A toy car's axle turns in two of these, one at each end of a flat plastic plate. We need 200,000 a year.

Datum: the plate's surface, midway between the bracket's two screws.

1. Hold a 2 mm axle 7.1 mm above the plate, square to the line of the screws. A gear mesh depends on this height.
2. Knurls 2.1 mm across must pass through the bearing at assembly.
3. The screws are 5 mm apart, with 2.3 mm threads and heads 3.9 mm across. They are driven from above.
4. The plate ends 2.5 mm outboard of the screw line. A hub about 5 mm across turns against the bracket's outer face, which lies 3.3 mm outboard of that line.
5. The axle runs dry at up to 950 rpm with at most 1 N on each bracket.
6. Indoor use, handled by children.

A bent angle does the whole job: the foot takes the screws and the upright is the bearing. It is stamped from 0.5 mm DC01 and nickel plated. All four holes are punched in the flat.

The bearing hole is 2.2 mm, so the 2.1 mm knurls pass. At 1 N the pressure is 1/(2 × 0.5) = 1 MPa and the surface speed 0.1 m/s, light enough to run without a bush.

The upright's outer face stands 3.3 mm from the screw line, 0.8 mm beyond the plate, and the hub turns against it. Inside, the bend starts 2.3 mm from that line and clears the 1.95 mm radius of the screw heads.

The foot is 9 mm wide with 2.4 mm holes. The upright narrows to a round top that leaves 1.1 mm of metal round the bearing. A spare 2 mm hole sits 4 mm up.

The part in CadQuery (millimetres):

```python
"""Axle bracket. Foot on z = 0 with its holes along x; the upright stands at +y."""

import math
import cadquery as cq

GRID = 5
CLEAR_D = 2.4
SHEET_T, BEND_R = 0.5, 0.5
BRACKET_W, BRACKET_TOE, BRACKET_HEEL, BRACKET_CORNER_R = 9, 2.5, 3.3, 0.6
BRACKET_SHOULDER, BRACKET_TOP_R = 1.8, 2.2
AXLE_RISE, BEARING_D = 7.1, 2.2     # backlash 0.1 as drawn, 0.18 when the body hangs on the axle
SPARE_HOLE_RISE, SPARE_HOLE_D = 4, 2
PAIR = (-GRID / 2, GRID / 2)


def bracket_apex():
    """The height at which the upright's two slanted edges would meet."""
    rise = AXLE_RISE - BRACKET_SHOULDER
    slope = math.atan2(rise, BRACKET_W / 2) + math.asin(BRACKET_TOP_R / math.hypot(rise, BRACKET_W / 2))
    return BRACKET_SHOULDER + BRACKET_W / 2 * math.tan(slope)


inner = BRACKET_HEEL - SHEET_T
top = AXLE_RISE + BRACKET_TOP_R
bracket = (
    cq.Workplane("YZ")
    .polyline([(-BRACKET_TOE, 0), (BRACKET_HEEL, 0), (BRACKET_HEEL, top),
               (inner, top), (inner, SHEET_T), (-BRACKET_TOE, SHEET_T)])
    .close()
    .extrude(BRACKET_W / 2, both=True)
    .edges(">Y and <Z").fillet(BEND_R + SHEET_T)
    .edges(cq.selectors.NearestToPointSelector((0, inner, SHEET_T))).fillet(BEND_R)
    .edges("|Z and <Y").fillet(BRACKET_CORNER_R)
)

# The upright narrows to a round top about the bearing hole
apex = bracket_apex()
upright = (
    cq.Workplane("XZ")
    .polyline([(-BRACKET_W / 2, 0), (BRACKET_W / 2, 0), (BRACKET_W / 2, BRACKET_SHOULDER),
               (0, apex), (-BRACKET_W / 2, BRACKET_SHOULDER)])
    .close()
    .extrude(2 * BRACKET_HEEL, both=True)
    .edges(">Z").fillet(BRACKET_TOP_R)
)
upright_holes = (
    cq.Workplane("XZ")
    .moveTo(0, AXLE_RISE).circle(BEARING_D / 2)
    .moveTo(0, SPARE_HOLE_RISE).circle(SPARE_HOLE_D / 2)
    .extrude(-2 * BRACKET_HEEL)
)
foot_holes = (
    cq.Workplane("XY")
    .pushPoints([(x, 0) for x in PAIR])
    .circle(CLEAR_D / 2)
    .extrude(SHEET_T, both=True)
)

result = bracket.intersect(upright).cut(upright_holes).cut(foot_holes)
```
